- Closes the wearer's side of a hip drive on a powered exoskeleton, and turns with the thigh through 135 degrees.
- Datum: the hip axis, z outward from the wearer.
- **Hub, which carries it:** face at z = 7, with three M2 threads on radius 13, at 60, 180 and 300 degrees from the hub's arm. The heads of six M3 screws stand 1.65 mm proud of it on radius 12, at 30 degrees and every 60 from there, and a ring magnet 1.5 mm thick lies on it between radii 24.5 and 27. An arm 25 mm wide leaves it, with its inner face at z = 0 and its outer one at z = 5 where it passes the drum's rim.
- **Hinge:** the arm ends in a fork, hinged 57 mm from the axis at z = 20.5. The hinge bolt reaches up to 17 mm to either side. An 8 mm lever leaves the fork and swings 35 degrees inward.
- **Fixed drum:** 87 mm across, rim at z = 6.4. Felt on radius 42.7 hangs down to z = 4.9 and must be touched all round. Inside it a fixed sensor, between radii 28 and 41, reaches down to z = 3.6.
- **Fixed arm cover:** its edge follows this part at radius 44.5, for about 50 degrees to either side of the fixed arm. The hinge stays at least 96 degrees from that arm.
- A second cover closes the fork outward of z = 20.5, and is screwed to this one.
- The wearer's clothes lie against it, so keep it within z = -3. Splashes.
- 6,000 a year.

If the whole inner face turns, the drum needs no slot for the moving arm. That makes this part a dish with a nose, moulded in PC-ABS V0 with 1.6 mm walls.

The dish has a radius of 43.5 mm, which clears the arm cover by 1 mm. Its outside lies at z = -1.8, so the wall passes just under the hub's arm. A broad bevel, 8 by 5 mm, leads up to the rim.

A ring of radius 22.5 and three screw bosses bear on the hub. A thin hoop stands up to z = 5.0 and presses 0.1 mm into the felt. Where the arm crosses, the hoop is interrupted, and the arm itself meets the felt.

The nose encloses the fork's inner half and ends on the hinge's plane, where two screws hold the second cover. A slot 9.4 mm wide lets the 8 mm lever swing in. Everything draws along the hip axis, so the mould needs no slides.

The model, in build123d:

```python
"""Hub cover. The drum's inner face. It turns with the thigh and takes in the hub's arm, so that the drum needs no slot."""

import math
from build123d import *

RIGHT, LEFT = 1, -1
SIDES = (RIGHT, LEFT)
DRAFT = 1
RIB_DRAFT = 0.5
RIB_T = 1.2
DRIVE_R = 43.5
COVER_WALL, SHUT_OFF = 1.6, 3  # the least slope where a mould's halves shut on one another
ARM_SCREWS, SHROUD_SCREWS = (104, 16), (60, 19.5)  # x and y of the arm cover's screws; not used in this part
CAP_TOP = 55
SMALL_SCREW = (2.4, 4.4, 6.6, 1.8)  # hole, well and boss for a cover's small screws, and the hole that they tap
HUB_COVER_Z, HUB_COVER_BEVEL = -1.8, (8, 5)  # the drum's inner face turns with the hub; width and height of its bevel
HUB_COVER_RING_R = 22.5
HUB_COVER_SCREW_R, HUB_COVER_ANGLES, HUB_COVER_SEAT = 13, (60, 180, 300), 5
NOSE_R, NOSE_HALF, NOSE_TAPER, NOSE_EDGE_R = 10.4, 19.8, 13, 8  # the drum runs out in a nose: its radius and half width at the hinge, its flanks' angle, and their edges
NOSE_SLOPES, NOSE_HEEL_R = {1: 22, -1: 62}, 14  # of its outer and its inner face
NOSE_BACK_R, NOSE_SLOT = 45.4, (4.7, 57, 7.5)  # it stands off the drum; the lever's slot: half width, x of its outer end, z of its inner one
NOSE_SCREWS = (46.8, 18)
WIPER_R = 42.7
HUB_R = 27
HUB_Z = (7, 12)
HUB_HALF = 12.5
CRANK_T = 5
HINGE_R = 57
HINGE_Z = 20.5


def sin(degrees):
    return math.sin(math.radians(degrees))


def cos(degrees):
    return math.cos(math.radians(degrees))


def tan(degrees):
    return math.tan(math.radians(degrees))


def polar(radius, degrees):
    return radius * cos(degrees), radius * sin(degrees)


def rounded_outline(corners):
    """A face through (x, y) or (x, y, corner radius)."""
    edges, ends = [], []
    for before, corner, after in zip(corners[-1:] + corners[:-1], corners, corners[1:] + corners[:1]):
        at, radius = Vector(corner[:2]), corner[2] if len(corner) > 2 else 0
        back, on = (Vector(before[:2]) - at).normalized(), (Vector(after[:2]) - at).normalized()
        half = back.get_angle(on) / 2
        ends.append((at + back * (radius / tan(half)), at + on * (radius / tan(half))))
        if radius:
            edges.append(Edge.make_three_point_arc(ends[-1][0], at + (back + on).normalized() * (radius / sin(half) - radius), ends[-1][1]))
    edges += [Edge.make_line(a[1], b[0]) for a, b in zip(ends, ends[1:] + ends[:1]) if (a[1] - b[0]).length > 1e-6]
    face = Face(Wire(edges))
    return face if face.normal_at().Z > 0 else -face


def slab(x, y, z):
    """A box between the pairs of limits."""
    return Solid.make_box(x[1] - x[0], y[1] - y[0], z[1] - z[0], Plane((x[0], y[0], z[0])))


def disc(diameter, z, at=(0, 0)):
    return Solid.make_cylinder(diameter / 2, z[1] - z[0], Plane((*at, z[0])))


def cone(diameter, z, at=(0, 0), draft=DRAFT):
    """A boss or a well with draft: that wide at the first z, wider toward the second."""
    high = abs(z[1] - z[0])
    return Solid.make_cone(diameter / 2, diameter / 2 + high * tan(draft), high, Plane((*at, z[0]), (1, 0, 0), (0, 0, z[1] - z[0])))


def rib(x, y, z, draft=RIB_DRAFT):
    """A box with draft: it has those limits at the first y, and widens toward the second."""
    def rim(at, grow):
        return Wire.make_polygon([(x[i] + grow * (2 * i - 1), at, z[k] + grow * (2 * k - 1)) for i, k in ((0, 0), (1, 0), (1, 1), (0, 1))])

    return Solid.make_loft([rim(y[0], 0), rim(y[1], abs(y[1] - y[0]) * tan(draft))], ruled=True)


def upright_rib(x, y, z, draft=RIB_DRAFT):
    """It has those limits at the first z, and widens toward the second."""
    return Rot(90, 0, 0) * rib(x, z, (-y[1], -y[0]), draft)


SHROUD_PLACES, ARM_PLACES, NOSE_PLACES = ([(x, side * y) for side in SIDES] for x, y in (SHROUD_SCREWS, ARM_SCREWS, NOSE_SCREWS))
NOSE_SEAT = HINGE_Z - 3
HUB_COVER_SCREWS = [polar(HUB_COVER_SCREW_R, a) for a in HUB_COVER_ANGLES]


def nose_body(way, wall):
    """The nose's outer half (1) or its inner one, which meet on the hinge's axis; or the room in it."""
    radius, slope, root = NOSE_R - wall, NOSE_SLOPES[way], HUB_COVER_RING_R - 2 + wall
    turn = (90 - slope) / 2
    tip = (HINGE_R + radius, HINGE_Z + way * radius * tan(turn))
    depth = tip[1] - HUB_COVER_Z - wall
    face = [(root, tip[1] + (tip[0] - root) * tan(slope))] if way > 0 else [(tip[0] - depth / tan(slope), tip[1] - depth, NOSE_HEEL_R - wall), (root, tip[1] - depth)]
    seam = HINGE_Z - way * (1 + wall / 4)
    with BuildPart() as body:
        extrude(Plane.XZ * rounded_outline([(root, seam), (tip[0], seam), (*tip, radius), *face]), DRIVE_R, both=True)
        for side in SIDES:
            flank = Plane((HINGE_R, side * NOSE_HALF, HINGE_Z), z_dir=(sin(NOSE_TAPER), side * cos(NOSE_TAPER), way * tan(SHUT_OFF)))
            split(bisect_by=flank.offset(-wall), keep=Keep.BOTTOM)
        fillet(body.edges().filter_by(lambda edge: abs(edge.center().Y) > 1 and edge.center().X > root + 1 and abs(edge.center().Z - seam) > 0.1), NOSE_EDGE_R - wall)
    return body.part


def round_drum(way):
    """The room that the nose leaves round the drum, as the hub cover's core (-1) or the hinge cover's draws it."""
    return cone(2 * NOSE_BACK_R, (HINGE_Z, CAP_TOP if way > 0 else CRANK_T), draft=-SHUT_OFF)


def hub_cover_body(wall):
    """A dish with a broad bevel and the nose's inner half, or the room in them."""
    (wide, high), floor, top = HUB_COVER_BEVEL, HUB_COVER_Z + wall, CRANK_T + 1 + wall
    slope = math.degrees(math.atan2(high, wide))
    brim, edge = HUB_COVER_Z + high + wall * tan(45 - slope / 2), DRIVE_R - wide - wall * tan(slope / 2)
    with BuildPart() as body:
        revolve(Plane.XZ * rounded_outline([(0, floor), (edge, floor, 8 - wall), (DRIVE_R - wall, brim, 2.6 - wall), (DRIVE_R - wall, top), (0, top)]), Axis.Z)
        add(nose_body(-1, wall))
    return body.part


def over_hub_cover():
    return [slab((-100, 100), (-100, 100), (HINGE_Z, 60)), round_drum(-1)]


HUB_COVER_FIXINGS = [(at, HUB_COVER_SEAT, HUB_Z[0]) for at in HUB_COVER_SCREWS] + [(at, NOSE_SEAT, HINGE_Z) for at in NOSE_PLACES]  # place, the head's seat, and the boss's top


def hub_cover_outside():
    with BuildPart() as outside:
        add(hub_cover_body(0))
        add(disc(2 * HUB_R, (0, HUB_Z[0] + 1)))
        add([cone(SMALL_SCREW[1], (seat, -10), at, RIB_DRAFT) for at, seat, _ in HUB_COVER_FIXINGS], mode=Mode.SUBTRACT)
    return outside.part


def hub_cover_hollow():
    (hole, _, boss, *_), (half, _, foot), floor = SMALL_SCREW, NOSE_SLOT, HUB_COVER_Z

    def hoop(radius, top, rooted=False):
        flank = [(RIB_T / 2 + (top - floor) * tan(DRAFT), floor), (RIB_T / 2, top)]
        if rooted:
            flank[:1] = [(COVER_WALL + RIB_T, floor), (COVER_WALL + RIB_T, floor + COVER_WALL), (flank[0][0], floor + COVER_WALL, COVER_WALL / 2)]
        return Solid.revolve(Plane.XZ * rounded_outline([(radius + way * x, *rest) for way in (1, -1) for x, *rest in flank[::way]]), 360, Axis.Z)

    crank = upright_rib((0, 2 * DRIVE_R), (-HUB_HALF - 0.3, HUB_HALF + 0.3), (floor, CRANK_T + 1))
    with BuildPart() as hollow:
        add(hub_cover_body(COVER_WALL))
        add(hoop(WIPER_R - 0.3, CRANK_T) - crank, mode=Mode.SUBTRACT)  # the wipers' track runs on across the nose
        add([*over_hub_cover(), upright_rib((HINGE_R, 2 * HINGE_R), (-half, half), (foot, HINGE_Z)) & nose_body(-1, 0)])  # the lever's slot
        add([hoop(HUB_COVER_RING_R, HUB_Z[0], rooted=True), *(cone(boss, (top, floor), at, RIB_DRAFT) for at, _, top in HUB_COVER_FIXINGS)], mode=Mode.SUBTRACT)
        add([disc(hole, (seat, top), at) for at, seat, top in HUB_COVER_FIXINGS])
    return hollow.part


with BuildPart() as cover:
    add(hub_cover_outside())
    add(hub_cover_hollow(), mode=Mode.SUBTRACT)

result = cover.part
```
